An AGV carries racks on a turning deck. The deck's slewing bearing and the deck itself have different screw circles, and a piece is needed to join them. Heights are from the top of the bearing's outer ring.

- Outer ring, which turns: 348 mm across, bore 290 mm, eight M8 threads 20 mm deep on a 322 mm circle.
- Inner ring, which stands still: its top is at −5 mm.
- Deck: underside at +15 mm, eight countersunk M8 screws on a 272 mm circle, reaching 14 mm below that underside. It lies flat on this piece.
- A fixed camera looks up through the middle. Keep a 227 mm circle free.
- Load: 1,000 kg up to 50 mm off centre each way, and 480 N m of turning torque.
- 200 a year.

Two screw circles, 25 mm apart in radius, fit on one flat ring if they are staggered. Eight countersunk holes on 322 mm hold the ring to the bearing, with their heads flush with the face on which the deck lies. Eight M8 threads on 272 mm sit halfway between them and take the deck's screws, with 14 mm of thread engaged.

The ring is 15 mm thick, 348 mm outside and 231 mm inside. A 3 mm spigot of 289.9 mm drops into the bearing's bore and centres the ring to 0.1 mm. It stays 2 mm above the fixed inner ring.

The blank is cut by laser from S355 and then turned on both sides, since any error in flatness would show as wobble at the deck's edge. Torque adds only 480 / 0.136 / 8 = 440 N per deck screw, which friction holds. It is blackened.

The part in FreeCAD (millimetres):

```python
"""Adapter ring."""

import math
import FreeCAD as App
import Part
from FreeCAD import Vector

CLEAR = {3: 3.4, 4: 4.5, 5: 5.5, 6: 6.6, 8: 9, 10: 11, 12: 13.5}
SINK = 2.24  # countersunk head over thread diameter, ISO 10642
DECK_OPENING = 225
DECK_CIRCLE = 272
SLEW_RACE = 290
SLEW_OUTER_CIRCLE = 322
ADAPTER_D, ADAPTER_T = 348, 15


def section(points):
    """Half the section of a turned piece, from (radius, z) corners."""
    corners = [Vector(r, 0, z) for r, z in points]
    return Part.Face(Part.makePolygon(corners + corners[:1]))


def ring(count, diameter, start=0):
    angles = [math.radians(start + 360 * k / count) for k in range(count)]
    return [(diameter / 2 * math.cos(a), diameter / 2 * math.sin(a)) for a in angles]


def holes(points, diameter, top, depth=20):
    return [Part.makeCylinder(diameter / 2, depth, Vector(x, y, top - depth)) for x, y in points]


def sunk_holes(points, d, top, depth=20):
    radius, head = CLEAR[d] / 2, SINK * d / 2
    sink = head - radius  # 90 degree countersink
    cones = [Part.makeCone(radius, head, sink, Vector(x, y, top - sink)) for x, y in points]
    return holes(points, CLEAR[d], top, depth) + cones


def turned(profile):
    return section(profile).revolve(Vector(0, 0, 0), Vector(0, 0, 1), 360)


ADAPTER = [(DECK_OPENING / 2 + 3.5, -3), (SLEW_RACE / 2 - 0.55, -3), (SLEW_RACE / 2 - 0.05, -2.5), (SLEW_RACE / 2 - 0.05, 0), (ADAPTER_D / 2 - 0.5, 0), (ADAPTER_D / 2, 0.5), (ADAPTER_D / 2, ADAPTER_T - 0.5),
           (ADAPTER_D / 2 - 0.5, ADAPTER_T), (DECK_OPENING / 2 + 3.5, ADAPTER_T), (DECK_OPENING / 2 + 3, ADAPTER_T - 0.5), (DECK_OPENING / 2 + 3, -2.5)]

part = turned(ADAPTER)
part = part.cut(sunk_holes(ring(8, SLEW_OUTER_CIRCLE), 8, ADAPTER_T))
part = part.cut(holes(ring(8, DECK_CIRCLE, 22.5), 8, ADAPTER_T + 1))

result = part
Part.show(result)
```
